This hook reaches through a 20 mm hole in a sheet, swings over its edge and pulls it down. Datum: the hole's axis and the face under the sheet; sizes run rearward, then outward.

It works in a 6.3 mm slot. A 6 mm pin in the lever carries it, turning at 16 mm radius about a point 41 mm behind and 9 mm out. Closed, this pin is at 45.2 / 24.4 mm; it then turns forward by 33°. A fixed 5 mm pin at 22.5 / 4.5 mm is there to guide the hook.

Open, the hook must pass freely through the hole. On sheet of 1 to 5 mm it must pull straight, and reach no further than 15 mm out. The pull is up to 963 N, half a million times a year, among weld spatter. We need 24 a year and a few spares.

One lever has to give two movements, so the hook steers itself by a slot, 5.3 mm wide, over the fixed pin. Its first 3.7 mm or so are straight, and the hook moves nearly square to the sheet; on 5 mm sheet the slot's play covers the start of the bend. Further on, the hook swings 7.5° towards the middle of the hole.

Closed, the barb reaches 13.5 mm out, so it covers the sheet for about 3.5 mm beyond the hole's edge. It can come down to 0.4 mm above the face, so 1 mm sheet is gripped before the stroke ends.

The front shank is the weak section: 6.5 × 6 mm, with the pull about 8 mm off its middle. Bending gives 963 × 8.25 / 42.25 = 188 MPa and tension 25 MPa more. Hardened O1 takes that with a wide margin. A 1.6 mm radius eases the throat.

The outline is milled from 6 mm ground flat stock, so both sides are finished as bought. After hardening only the eye is ground.

The model, in FreeCAD:

```python
"""Hook."""

import math
import FreeCAD as App
import Part
from FreeCAD import Vector

Z = Vector(0, 0, 1)
LEAD = 0.4  # chamfer at the mouth of a hole
PRESS = 0.02  # interference of a ground shank in a reamed hole; hardened dowels of class m6 are drawn with all of it
RUNNING = 0.03  # play of a pin in its eye
AXIS_Y, AXIS_Z = 85, 33
CLAMP_STROKE = 30
SLIDE_FRONT = -299
CLEVIS_PIN_X = -313.5
NOSE_L = 51
DISC_Y = 26
DISC_T = 18
PIVOT_X = -327
PIVOT_Y = 35
NOSE_FRONT = SLIDE_FRONT - NOSE_L
FACE_X = NOSE_FRONT - DISC_T  # the sheet lies here
LEVER_SHORT_ARM = 16
LEVER_SLOT_ENDS = (49, 53.5)
LEVER_SLOT_SKEW = 4  # the slot stands square to the piston rod on 3 mm sheet
HOOK_T = 6
HOOK_PIN_D = 6
HOOK_EYE_R = 6.5
HOOK_OUTLINE = [(-3.5, 0.5, 2), (10, 0.5, 5), (16, -1, 5), (35.5, -1, 5), (35.5, 14.5, 5), (48, 19, 0), (42, 29.5, 0), (14.5, 7, 10),
                (-0.5, 7, 1.6), (-0.4, 13.5, 0.5), (-3, 13.5, 1), (-6.5, 8.5, 2), (-6.5, 4.5, 2)]  # corners and their radii
CAM_PIN = (22.5, 4.5)
CAM_SLOT_W = 5.3
CAM_STRAIGHT, CAM_BEND_R, CAM_OVERRUN, HOOK_SWING = 5.5, 3, 0.4, 7.5  # straight pull, then the hook swings to the middle of the hole
LEVER_ARM = AXIS_Y - PIVOT_Y
LEVER_SLOT_AT = sum(LEVER_SLOT_ENDS) / 2


def lever_lean(rod_out):
    """How far the lever leans rearward, with the piston rod that far out."""
    behind = CLEVIS_PIN_X - rod_out - PIVOT_X
    off_slot = math.asin(LEVER_SLOT_AT * math.sin(math.radians(LEVER_SLOT_SKEW)) / math.hypot(behind, LEVER_ARM))
    return math.degrees(math.atan(behind / LEVER_ARM) - off_slot) + LEVER_SLOT_SKEW


LEVER_CLOSED, LEVER_OPEN = lever_lean(0), lever_lean(CLAMP_STROKE)
HOOK_AT = Vector(FACE_X, DISC_Y, AXIS_Z)
PIVOT_AT = Vector(PIVOT_X, PIVOT_Y, AXIS_Z)
CAM_PIN_AT = HOOK_AT + Vector(*CAM_PIN, 0)


def hook_pin_at(lever_angle):
    """The hook's eye, with the lever leaning rearward by that angle."""
    return PIVOT_AT + App.Rotation(Z, -lever_angle).multVec(Vector(0, LEVER_SHORT_ARM, 0))


HOOK_PIN_AT = hook_pin_at(LEVER_CLOSED)


def rounded_wire(corners, closed=False):
    """Straight lines from corner to corner, with an arc at each corner that has a radius."""
    count = len(corners)
    bends = []
    for i, (corner, radius) in enumerate(corners):
        if not radius:
            bends.append([corner])
            continue
        back = (corners[i - 1][0] - corner).normalize()
        ahead = (corners[(i + 1) % count][0] - corner).normalize()
        half = back.getAngle(ahead) / 2
        setback = radius / math.tan(half)
        middle = (back + ahead).normalize() * (radius / math.sin(half) - radius)
        bends.append([corner + back * setback, corner + middle, corner + ahead * setback])
    edges = []
    for i, bend in enumerate(bends):
        if len(bend) == 3:
            edges.append(Part.Arc(*bend).toShape())
        if closed or i < count - 1:
            edges.append(Part.LineSegment(bend[-1], bends[(i + 1) % count][0]).toShape())
    return Part.Wire(edges)


def hook_body():
    bottom = Vector(0, 0, -HOOK_T / 2)
    outline = rounded_wire([(Vector(u, v, 0) + bottom, radius) for u, v, radius in HOOK_OUTLINE], closed=True)
    plate = Part.Face(outline).extrude(Vector(0, 0, HOOK_T))
    eye_at = HOOK_PIN_AT - HOOK_AT + bottom
    eye = Part.makeCylinder(HOOK_EYE_R, HOOK_T, eye_at).rotated(eye_at, Z, 180)  # its seam lies inside the plate
    return plate.fuse(eye).removeSplitter()


def cam_slot():
    """The cam pin's way through the hook: straight while the hook pulls, then aside to swing it in."""
    start = Vector(*CAM_PIN, 0)
    knee = start + Vector(CAM_STRAIGHT, 0, 0)
    end = HOOK_PIN_AT - HOOK_AT + App.Rotation(Z, -HOOK_SWING).multVec(CAM_PIN_AT - hook_pin_at(LEVER_OPEN))
    path = rounded_wire([(start - Vector(CAM_OVERRUN, 0, 0), 0), (knee, CAM_BEND_R),
                         (end + (end - knee).normalize() * CAM_OVERRUN, 0)])
    outline = path.makeOffset2D(CAM_SLOT_W / 2)
    slot = Part.Face(outline.Wires[0]).extrude(Vector(0, 0, 2 * HOOK_T))
    return slot.translated(Vector(0, 0, -HOOK_T))


def eye_hole():
    radius = (HOOK_PIN_D + PRESS + RUNNING) / 2
    at = HOOK_PIN_AT - HOOK_AT
    drill = Part.makeCylinder(radius, HOOK_T, at - Vector(0, 0, HOOK_T / 2))
    lead = Part.makeCone(radius, radius + LEAD, LEAD, at + Vector(0, 0, HOOK_T / 2 - LEAD))
    return drill.fuse(lead)


hook = hook_body().cut(cam_slot()).cut(eye_hole()).removeSplitter()

result = hook
Part.show(result)
```
